Trays pushed onto a robot's deck by hand should meet something that doesn't scratch them. This part is what they touch.

Datum: the deck's surface, in the middle, at the cabinet's front.
- A sheet bracket already straddles the place. Its underside is 12 mm above the deck, its inside is 258 mm wide, and it covers the strip from 3 to 36 mm in front of the cabinet.
- The bracket has two 4.5 mm holes at ±84 mm, 19.5 mm in front of the cabinet, and can only be reached from above.
- Trays must strike this part at least 10 mm before they reach the bracket.
- Push: up to 200 N, many times a shift.
- It must be cheap to replace when worn. Yearly need: 60.

Trays that mustn't be scratched call for a smooth, tough plastic. Acetal slides well, wears slowly, and is hard enough to hold a thread, so the buffer needs no inserts.

A plain bar does the job: 250 x 45 x 11.5 mm, sawn from 12 mm flat stock and planed to within 0.1 mm. At 12 mm it would fill the height under the bracket and leave no room to slide it in, and flat stock comes a few tenths thicker than its nominal size. The 0.5 mm of play lets the bar in even where the bracket is bent 0.3 mm too low; the screws then draw the bar up against the bracket, so it can't rattle. Its length leaves 4 mm at each end.

The depth of 45 mm matters most. With its rear edge 5 mm from the cabinet, the front edge lies 50 mm out, and trays meet it 14 mm before the bracket.

Two M4 threads go right through at ±84 mm, 8 mm behind the bar's middle, where the bracket's holes are. Screws from above hold it, and a worn bar comes out with two of them.

CAD program (CadQuery, mm):

```python
"""Tray buffer. Its origin lies on the deck under the bar's middle, 27.5 mm in front of the cabinet; y points to the cabinet."""

import cadquery as cq

STOP_Y = -19.5
STOP_H = 14
STOP_T = 2
BUFFER_PLAY = 0.5  # room to slide the bar in; it is drawn lying on the deck, and its screws then lift it by this much
SIDES = (1, -1)


def mirrored(points):
    return [(s * x, y) for x, y in points for s in SIDES]


BUFFER_SCREWS, TRAY_BUFFER = mirrored([(84, STOP_Y)]), (250, 45, STOP_H - STOP_T - BUFFER_PLAY)

bar = (
    cq.Workplane("XY")
    .box(*TRAY_BUFFER, centered=(True, True, False))
    .faces(">Z")
    .workplane(origin=(0, 0, TRAY_BUFFER[2]))
    .pushPoints([(x, 8) for x, _ in BUFFER_SCREWS])
    .hole(4)
)

result = bar
```
